Table tennis balls in a bowl bridge over the outlet unless something keeps them moving. This part turns in the bottom of the bowl and sweeps the lowest balls across the hole.

- Drive: an upright hexagon, 12.5 mm across flats at its foot, 20 mm high, narrowing by 0.6° a side. The part drops over it.
- A fixed 15 mm washer sits 0.3 mm above the hexagon's top and keeps the part from lifting.
- Outlet: 44 mm bore, its centre 49 mm from the axis of rotation.
- Bowl wall: 56 mm from the axis at its nearest.
- Floor: 6 mm below the hexagon's foot at the rim, falling to 17 mm below it at the outlet.
- Balls: 40 mm, 2.7 g. Speed up to 27 rpm.
- A wedged ball or a child's hand must push it aside with no more than 5 N.
- Indoor use; 2,000 a year.

The 5 N limit calls for a part that bends, so hub and fingers are one moulding in TPE of 60 Shore A. Three fingers, 7 mm thick, reach 54 mm: 5 mm past the outlet's centre and 2 mm short of the bowl.

From the hub to the tip a finger is 44 mm long. With a modulus of about 4 MPa and 118 mm⁴, its stiffness at the tip is 3 x 4 x 118 / 44³ = 0.017 N/mm for small bends. In large ones it stiffens: the tip bends about 16 mm under 0.32 N and 25 mm under 0.64 N, an estimate to be tested.

To fold a finger through a right angle, a push halfway along it, 22 mm from the hub, takes 3.44 x 4 x 118 / 22² = 3.4 N, and 0.8 N at the tip. In TPE of 85 Shore A, with a modulus of about 25 MPa, the push halfway would take 21 N, four times the limit. 0.8 N is the weight of 30 balls; whether it breaks every bridge is to be tested.

Within 18 mm of the hub it still takes more than 5 N to fold a finger, and a child's fingers reach in there, so the soft TPE alone misses the limit. The hexagon's designer is therefore asked for a slipping clutch in its drive, set to 50 N mm at most: that is 5 N at the hub's radius of 10 mm, and less farther out. At the tip it leaves 50 / 54 = 0.9 N, enough to fold the finger. The hexagon keeps its size, and so does the socket here. Without the clutch the limit is missed near the hub.

The hub is 20 mm across and 20 high, with a tapered hexagonal socket. The fingers spring from the flats, where the wall is 3.75 mm, not from the corners, where it is 2.8. The mould parts through the fingers' middle plane, so they release without draft along their length; a core forms the socket. The tips are rounded so that they don't mark balls.

The part in CadQuery (millimetres):

```python
"""Stirring bar, in TPE of 60 Shore A. Soft fingers that sweep the lowest balls across the outlet; they bend aside for a wedged ball or a hand. The origin is on the axis, halfway up the hub, 10 mm above the hexagon's foot."""

import cadquery as cq

ROTOR_AF = 12.5
STIR_HUB = 20
FINGERS = 3
FINGER_D = 7
FINGER_REACH = 54


def rotor_hexagon(z):
    """The hexagon that drives the bar; here it cuts the socket."""
    return (
        cq.Workplane("XY", origin=(0, 0, z))
        .polygon(6, ROTOR_AF, circumscribed=True)
        .extrude(STIR_HUB, taper=0.6)
        .rotate((0, 0, 0), (0, 0, 1), 30)
    )


r = STIR_HUB / 2
tip = FINGER_D / 2 - 0.5
finger = (
    cq.Workplane("XY")
    .lineTo(0, FINGER_D / 2)
    .lineTo(FINGER_REACH - tip, FINGER_D / 2)
    .tangentArcPoint((FINGER_REACH, FINGER_D / 2 - tip), relative=False)
    .lineTo(FINGER_REACH, 0)
    .close()
    .revolve(360, (0, 0), (1, 0))
)
bar = (
    cq.Workplane("XZ")
    .polyline([(0, -r), (r - 0.2, -r), (r, 0), (r - 0.2, r), (0, r)])
    .close()
    .revolve(360, (0, 0), (0, 1))
    .faces(">Z")
    .edges()
    .fillet(2)
)
for k in range(FINGERS):
    bar = bar.union(finger.rotate((0, 0, 0), (0, 0, 1), 30 + 360 * k / FINGERS))
bar = bar.cut(rotor_hexagon(-r))

result = bar
```
